A three-phase line reactor has a steel core: two level yokes with three upright legs between them. A 4 mm magnetic gap parts each leg end from its yoke. This part ties the yokes together along one face of a leg.

- Bolts: M8 at 20 N m, one through each yoke, in insulating sleeves of 12 mm outside diameter.
- Spacing: the upper bolt is 216 mm above the lower. Before tightening it must be free to settle 2 mm lower or be shimmed 5 mm higher.
- Leg: 61 mm wide, centred on the bolts. Paper is wound tightly round leg and part, so their sides must be flush.
- Thickness: 2 mm at most, under the coil.
- Outer neighbours: a foot, flat to 27.5 mm below the lower bolt, and on some a lifting bracket, flat to 28 mm above the upper one.
- Load: 550 N along its length in a lift.
- It must not carry flux across the gaps.
- Volume: 7,200 a year.

The part crosses both magnetic gaps, so it is stainless steel 304; magnetic steel would bridge them. At 7,200 a year a press tool pays. Strip of the leg's own 61 mm width is pierced and sheared to length, which leaves flush sides for the paper and no scrap between parts.

The lower hole is 13 mm, for 0.5 mm of play round the sleeve. The upper one is a slot, 24 x 13 mm, centred 3.5 mm above the nominal bolt. It lets the yoke settle 2.5 mm or rise 9.5 mm.

A slot cannot carry the lift by bearing, so friction does. At 20 N m an M8 bolt clamps with about 20 / (0.2 × 0.008) = 12.5 kN, which at a coefficient of 0.15 grips with 1.9 kN a face, against 550 N.

Sheet of 1.5 mm is enough: beside the holes, 550 N / (48 × 1.5 mm²) = 7.6 MPa. The ends stop 24.5 mm past the bolts, short of the bends in foot and bracket.

The part in OpenSCAD (millimetres):

```openscad
// Strap. Lies flat, the lower bolt at its origin. The slot lets the top yoke close on the spacers, or on shims that trim the inductance.

$fn = 96;

STRIP = 61;
CORE_BOTTOM = 3;
CORE_TOP = 280;
LOW_BOLT = CORE_BOTTOM + STRIP / 2;
HIGH_BOLT = CORE_TOP - STRIP / 2;
STRAP_T = 1.5;
STRAP_END = 24.5;  // past each bolt
STRAP_SPAN = HIGH_BOLT - LOW_BOLT;
SLEEVE_HOLE = 13;  // in straps and feet
STRAP_SLOT = [24, SLEEVE_HOLE];
STRAP_SLOT_UP = 3.5;

// Slot along y, centred, size = [overall length, width]
module slot(size) {
    hull()
        for (side = [-1, 1])
            translate([0, side * (size[0] - size[1]) / 2])
                circle(d = size[1]);
}

module strap() {
    linear_extrude(height = STRAP_T)
        difference() {
            translate([0, STRAP_SPAN / 2])
                square([STRIP, STRAP_SPAN + 2 * STRAP_END], center = true);
            circle(d = SLEEVE_HOLE);
            translate([0, STRAP_SPAN + STRAP_SLOT_UP])
                slot(STRAP_SLOT);
        }
}

strap();
```
